Last piece of a robot arm: it joins the wrist's output to a gripper. Datum: its upper rim, z downward in mm.

- Wrist: a 73 mm spigot enters 9 mm, with ten radial M3 threads at z 4.5 and one 4 mm pin at z 3.5, on the side away from the camera, standing out 3 mm, which fixes the angle. A rubber ring, 84 outside, 9.7 wide and stretched over an 81 mm neck, hides the screws and stands 0.7 above the rim.
- Gripper face: ISO 9409-1-50-4-M6, no further than z 75.
- Inside: an electronics module, 54 across and 13 high with its plugs, held by two M3 screws 26 apart.
- One side: a camera, seated 39 mm from the axis, with two M4 screws 16 apart at z 33 and its lead at z 22. Opposite, at z 22: an M8 gripper socket with an M10 x 0.75 shank.
- Load: 10 kg; 60 N m about the axis.
- 100 a year, black.

I turn it from 6061 bar, 84 mm across to match the ring and 64 mm long. Nearly all its faces are round about one axis, so spigot bore and gripper pilot can run true to each other.

At the top a 73 mm socket takes the spigot, inside a neck cut back for the ring. Ten countersunk screws share 60 N m, about 160 N each, and a slot in the rim admits the pin at one angle only.

Below it a 60 mm room, down to 32 mm, holds the module. Solid metal follows, 26 mm thick down to the gripper's pilot, so the face stays stiff and its M6 threads, 10 mm deep, end in metal. The face has the standard's 50 mm circle, 31.5 mm pilot and 6 mm dowel hole.

A flat milled 39 mm from the axis seats the camera, with a 12 mm hole for its lead. Opposite it a 16 mm spot face gives the round side a flat for the gripper's socket.

CAD program (OpenSCAD, mm):

```openscad
// Tool flange. Its face is ISO 9409-1-50-4-M6; a flat on its side takes the camera, and the gripper's socket lies opposite.
// The upper rim lies on z = 0 and z points up, so the brief's depths are negative here; the camera is on the +x side.

$fn = 96;
eps = 0.01;

mouth = 45;  // from where the axes cross to the output face
branch = 84;  // outside diameter
band = 9;
neck = 81;  // under the seam ring
socket = [73, 9];  // bore, depth
seam_screws = [3, 10];  // thread, count

SEAM_GAP = 1;
SEAM_SINK = 0.1;
TOOL_REACH = 110;
PIN_HOLE = 4.05;
SEAM_PIN_ANGLE = 180;
SEAM_SLOT = 6.5;
// ISO 9409-1-50-4-M6
TOOL_FACE = 63;
TOOL_PILOT = 31.5;
TOOL_CIRCLE = 50;
TOOL_STEP = 6;
TOOL_LENGTH = TOOL_REACH - mouth - SEAM_GAP;
TOOL_ROOM = [60, 32];  // diameter, depth
TOOL_FLAT = 39;
TOOL_FLAT_Z = -11;
TOOL_LEAD_Z = -22;
TOOL_LEAD_D = 12;
CAMERA_THREAD = 8.5;
TOOL_PLUG = [40.5, 16];  // radius and diameter of the seat for an M8 socket to IEC 61076-2-104
TOOL_PLUG_THREAD = 10;  // its shank
TOOL_MODULE_SCREWS = [[0, -13], [0, 13]];
TOOL_MODULE_THREAD = 6;
CAMERA_SCREWS = [[-8, -33], [8, -33]];
PITCH = [[3, 0.5], [4, 0.7], [6, 1]];
CLEARANCE = [[3, 3.4], [4, 4.5], [6, 6.6]];
FLAT_HEAD = 2.24;  // ISO 10642 head over thread

// Corners [radius, z] of an outline of rows [diameter, z] or [diameter, z, chamfer].
function chamfered(rows) =
    let (n = len(rows), points = [for (row = rows) [row[0] / 2, row[1]]])
    [for (k = [0 : n - 1])
        each len(rows[k]) > 2
            ? [for (j = [k + n - 1, k + 1])
                let (side = points[j % n] - points[k])
                points[k] + side / norm(side) * rows[k][2]]
            : [points[k]]];

module drilled(diameter, depth) {
    translate([0, 0, -depth])
        cylinder(d = diameter, h = depth + eps);
}

// A blind thread, its core drilled three pitches deeper.
module tapped(thread, depth) {
    pitch = lookup(thread, PITCH);
    drilled(thread, depth);
    drilled(thread - pitch, depth + 3 * pitch);
}

// For an ISO 10642 screw whose head lies by sink under the face.
module countersunk(thread, depth, sink = 0) {
    head = FLAT_HEAD * thread / 2 + sink;
    hole = lookup(thread, CLEARANCE) / 2;
    drilled(2 * hole, depth);
    translate([0, 0, hole - head])
        cylinder(r1 = hole, r2 = head + 0.1, h = head + 0.1 - hole);
}

// Seam screws of a socket whose mouth lies on z = 0 and looks up.
module socket_holes() {
    for (k = [0 : seam_screws[1] - 1])
        rotate([0, 0, 360 * (k + 0.5) / seam_screws[1]])
            translate([neck / 2, 0, -band / 2])
                rotate([0, 90, 0])
                    countersunk(seam_screws[0], (neck - socket[0]) / 2 + 1, SEAM_SINK);
}

// The middle of the socket's rim, where the pin enters.
module seam_slot() {
    rotate([0, 0, SEAM_PIN_ANGLE])
        translate([(socket[0] + neck) / 4 - (neck - socket[0]) / 2, -PIN_HOLE / 2, -SEAM_SLOT])
            cube([neck - socket[0], PIN_HOLE, SEAM_SLOT + eps]);
}

module on_tool_flat(y, z) {
    translate([TOOL_FLAT, y, z])
        rotate([0, 90, 0])
            children();
}

module on_tool_face(x, y) {
    translate([x, y, -TOOL_LENGTH])
        rotate([180, 0, 0])
            children();
}

module tool_flange_section() {
    face = -TOOL_LENGTH;
    polygon(chamfered([
        [0, face + TOOL_STEP],
        [TOOL_PILOT, face + TOOL_STEP],
        [TOOL_PILOT, face, 0.5],
        [TOOL_FACE, face, 0.5],
        [TOOL_FACE, face + TOOL_STEP],
        [branch, face + TOOL_STEP, 2],
        [branch, -band],
        [neck, -band],
        [neck, 0],
        [socket[0], 0, 0.5],
        [socket[0], -socket[1]],
        [TOOL_ROOM[0], -socket[1]],
        [TOOL_ROOM[0], -TOOL_ROOM[1]],
        [0, -TOOL_ROOM[1]]
    ]));
}

difference() {
    rotate_extrude($fn = 192)
        tool_flange_section();

    // camera flat
    translate([TOOL_FLAT, -branch / 2, TOOL_FLAT_Z - TOOL_LENGTH])
        cube([10, branch, TOOL_LENGTH]);

    // tool screws and dowel
    for (angle = [45 : 90 : 315])
        on_tool_face(TOOL_CIRCLE / 2 * cos(angle), TOOL_CIRCLE / 2 * sin(angle))
            tapped(6, 10);
    on_tool_face(TOOL_CIRCLE / 2, 0) {
        drilled(6, 7);
        drilled(5.8, 8);
    }

    // camera screws and lead
    for (p = CAMERA_SCREWS)
        on_tool_flat(p[0], p[1])
            tapped(4, CAMERA_THREAD);
    on_tool_flat(0, TOOL_LEAD_Z)
        drilled(TOOL_LEAD_D, 12);

    // gripper's socket
    translate([-TOOL_PLUG[0], 0, TOOL_LEAD_Z])
        rotate([0, -90, 0]) {
            cylinder(d = TOOL_PLUG[1], h = 5);
            drilled(TOOL_PLUG_THREAD, 12);
        }

    // module screws in the floor of the room
    for (p = TOOL_MODULE_SCREWS)
        translate([p[0], p[1], -TOOL_ROOM[1]])
            tapped(3, TOOL_MODULE_THREAD);

    socket_holes();
    seam_slot();
}
```
